Two ball bearings, 12 x 24 x 6 mm, carry a small bevel gear shaft in a robot's wrist, and this part sets the distance between their outer rings. Both outer rings slide in a 24 mm bore, between a lip at the gear's end and a circlip 22 mm from it, and a collar on the shaft, 15.5 mm across and 10 mm long, separates the inner rings. The gear pushes along the shaft with about 20 N, everything runs in grease, and two such shafts in each of 300 arms a year make 600 parts.

The gear's push goes through the collar to the far bearing and its circlip. The spacer only keeps the outer rings from sliding together, and must not squeeze the bearings. It is therefore 9.95 mm long, 0.05 less than the collar between the inner rings. If it were longer than the collar, it could wedge the outer rings against the lip and the circlip, and load the balls against each other.

It is 23.9 mm outside, so it slides freely into the 24 mm bore. The 21 mm inside stays 2.7 mm clear of the turning collar and touches only the outer rings. A wall of 1.45 mm would be plenty even for the whole 20 N.

It is C45 steel, turned from bar, parted off and faced. Facing sets the length, the one size that matters.

The part in build123d (millimetres):

```python
"""Bearing spacer."""

from build123d import *

BEARING_SMALL = (12, 24, 6)
SMALL_SEAT = BEARING_SMALL[1]
BEARING_AT = (26, 42)
LIP_D = 21
CENTRE = [(0, 0)]


def revolved(plane, points, at=CENTRE, mode=Mode.ADD):
    """Revolves an outline of (radius, height) about the plane's z, at each place."""
    solid = Solid.revolve(Face(Wire.make_polygon([(r, 0, z) for r, z in points])), 360, Axis.Z)
    add([plane.location * Pos(*p) * solid for p in at], mode=mode)


def stepped(start, steps, edge=0.5, inside=False):
    """The outline of a shaft or a bore: from `start`, steps of (diameter, where it ends), with each outer edge chamfered."""
    way, points, low = -1 if inside else 1, [], start
    for k, (d, high) in enumerate(steps):
        r = d / 2
        rises = [way * (r - steps[j][0] / 2) if 0 <= j < len(steps) else 3 * edge for j in (k - 1, k + 1)]
        first, last = (min(edge, max(rise, 0) / 2) for rise in rises)
        points += [(r - way * first, low), (r, low + first)] if first > 0.1 else [(r, low)]
        points += [(r, high - last), (r - way * last, high)] if last > 0.1 else [(r, high)]
        low = high
    return points


def turned(outside, inside=None, plane=Plane.XY, mode=Mode.ADD):
    """A round body between two outlines that run the same way."""
    revolved(plane, [*outside, *(inside or [(0, outside[0][1]), (0, outside[-1][1])])[::-1]], mode=mode)


SPACER_L = BEARING_AT[1] - BEARING_AT[0] - BEARING_SMALL[2] - 0.05  # shorter than the collar, so that it does not load the balls
SPACER_OUT, SPACER_IN = stepped(0, [(SMALL_SEAT - 0.1, SPACER_L)], 0), stepped(0, [(LIP_D, SPACER_L)], 0, True)

with BuildPart() as spacer:  # between the outer rings
    turned(SPACER_OUT, SPACER_IN)

result = spacer.part
```
